Each of the two brake pawls in a 3 t hoist swings on a pin that stands out from one side of a 6 mm steel plate, in a reamed 13 mm hole. Measured from the plate's outer face, the pawl, 6 mm thick with a 10 mm bore, lies at 13.5 to 19.5 mm and is kept on by an 8 mm DIN 6799 clip; its torsion spring, 14 mm inside and 10.2 mm long, coils round the pin between plate and pawl, a cover closes the space at 25.3 mm, and behind the plate 5 mm is free. The ratchet's 112 N m acts at a radius of 45.7 mm, and one pawl may have to take all of it, or four times as much without breaking. We need 12,000 pins a year, for greasy, dusty surroundings.

One pawl alone puts 112 N m / 0.0457 m = 2.45 kN on its pin, 16.5 mm out from the plate. That overhang decides the shape. The pin is 13 mm in the plate and 12.6 mm up to the pawl, and only there steps down to 9.7 mm. Bending at the plate is then 2.45 kN × 16.5 mm / 216 mm³ = 187 MPa. A straight 9.7 mm pin would see 450 MPa.

The step also carries the pawl level with the ratchet, and the spring has its room round the thick part. With the clip's groove it leaves the pawl 0.5 mm of end play.

A collar of 19 x 2.5 mm sits on the plate, and the tail is riveted over behind it to 16 mm. The plate is gripped from both sides, and the wide collar steadies the pin against tilting.

At 12,000 a year the pin is cold headed and its groove rolled. The 16MnCr5 is carburised where the pawl swings. The tail is kept soft, or it would crack in riveting.

The part in CadQuery (millimetres):

```python
"""Pawl pin, drawn as riveted. z runs along it toward the pawl; the plate's outer face is at z = 31 (SIDE)."""

import cadquery as cq

GAP = 25
PLATE = 6
SIDE = GAP + PLATE
RACE_END = 34
HUB_Z = RACE_END + 0.5
DISC_T = 3
HUB_FLANGE = 7
RATCHET_Z = HUB_Z + HUB_FLANGE + DISC_T
PAWL_PIN_D = 10
PAWL_SEAT_D = 13

PAWL_CLIP_Z, PAWL_JOURNAL = RATCHET_Z + PLATE + 0.4, PAWL_PIN_D - 0.3
PAWL_PIN = [(16, GAP - 2.5), (16, GAP), (PAWL_SEAT_D, GAP), (PAWL_SEAT_D, SIDE), (19, SIDE), (19, SIDE + 2.5),  # riveted through the plate against a collar
            (PAWL_SEAT_D - 0.4, SIDE + 2.5), (PAWL_SEAT_D - 0.4, RATCHET_Z - 0.1), (PAWL_JOURNAL, RATCHET_Z - 0.1), (PAWL_JOURNAL, PAWL_CLIP_Z),
            (8, PAWL_CLIP_Z), (8, PAWL_CLIP_Z + 1.05), (PAWL_JOURNAL, PAWL_CLIP_Z + 1.05), (PAWL_JOURNAL, PAWL_CLIP_Z + 3.2)]

result = (
    cq.Workplane("XZ")
    .polyline([(0, PAWL_PIN[0][1]), *((d / 2, z) for d, z in PAWL_PIN), (0, PAWL_PIN[-1][1])])
    .close()
    .revolve(360, (0, 0, 0), (0, 1, 0))
)
```
